Between a robot's tool flange and a light plastic pointer sits this adapter, which users take off whenever they fit another tool. The flange has a 16 mm pilot bore 7 mm deep, a 4 mm pin hole 5 mm deep at 12.5 mm radius, and four M4 holes on a 25 mm circle that the pointer should leave unused; it is 36 mm across. An M3 set screw in its rim presses inward 4.5 mm below its face. The pointer's cube starts 20.5 mm in front of that face, and has a round socket, 10.2 mm across and 5 mm deep, to be glued. The pointer weighs about 50 g and gets knocked. It must come back to the same angle each time. We need 20 a year.

Quick removal and a repeatable angle are the point. A 15.96 mm spigot, 6.5 mm long, centres the adapter in the pilot bore and ends 0.5 mm above its floor, so the faces meet. The flange's M3 set screw bears on this spigot and holds it. A 4 mm dowel, pressed 6 mm deep at 12.5 mm radius, fixes the angle, so the set screw needn't.

All the rest is round, so I turn it from 6061-T6, ream the dowel's hole and anodise it against handling. A printed adapter would wear at the spigot with each change.

The body is 31 mm across and 13 mm long. It covers the four unused M4 holes, and gives the fingers something to grip. A 17 mm neck then leads to the cube, and a 10 mm tenon, 4.5 mm long, goes into its socket with room for glue at the bottom.

The part in FreeCAD (millimetres):

```python
"""Tool coupling."""

import FreeCAD as App
import Part
from FreeCAD import Vector

SLIP = 0.04  # on the diameter, between turned pieces
PRESS = 0.02  # on the diameter: the dowel in its undersize reamed hole
CHAMFER = 0.5
TOOL_CIRCLE, TOOL_PILOT, TOOL_PILOT_DEPTH, TOOL_PIN = 25, 16, 7, 4  # holes, pilot and pin as ISO 9409-1-25-4-M4
TOOL_PIN_DEPTH = 5
COUPLING_D, COUPLING_L, NECK_D, TENON_D = 31, 13, 17, 10
CUBE, CUBE_AT, POINTER_SOCKET = 23, 32, 5  # its middle, from the tool face
Z = Vector(0, 0, 1)

TOOL_DOWEL = Vector(TOOL_CIRCLE / 2, 0, 0)


def stepped(steps):
    """Radius and z of each corner of a turned outline; steps are (diameter, from, to), and their exposed corners are chamfered."""
    points = []
    for k, (d, start, end) in enumerate(steps):
        for z, inward, neighbour in ((start, 1, k - 1), (end, -1, k + 1)):
            size = CHAMFER
            if 0 <= neighbour < len(steps):
                proud = (d - steps[neighbour][0]) / 2
                size = proud if proud < 2 * CHAMFER else CHAMFER
            points += [(d / 2 - size, z), (d / 2, z + inward * size)][::inward] if size > 0 else [(d / 2, z)]
    return points


def turned_section(outside):
    """Half the section of a turned piece, to be revolved about z."""
    outline = [(0, outside[0][1])] + stepped(outside) + [(0, outside[-1][2])]
    points = [Vector(r, 0, z) for r, z in outline]
    return Part.Face(Part.makePolygon(points + points[:1]))


NECK_END = CUBE_AT - CUBE / 2
COUPLING_OUTSIDE = [
    (TOOL_PILOT - SLIP, 0.5 - TOOL_PILOT_DEPTH, 0),
    (COUPLING_D, 0, COUPLING_L),
    (NECK_D, COUPLING_L, NECK_END),
    (TENON_D, NECK_END, NECK_END + POINTER_SOCKET - 0.5),
]

coupling = turned_section(COUPLING_OUTSIDE).revolve(Vector(0, 0, 0), Z, 360)
coupling = coupling.cut(Part.makeCylinder((TOOL_PIN - PRESS) / 2, TOOL_PIN_DEPTH + 1, TOOL_DOWEL, Z))

result = coupling
Part.show(result)
```
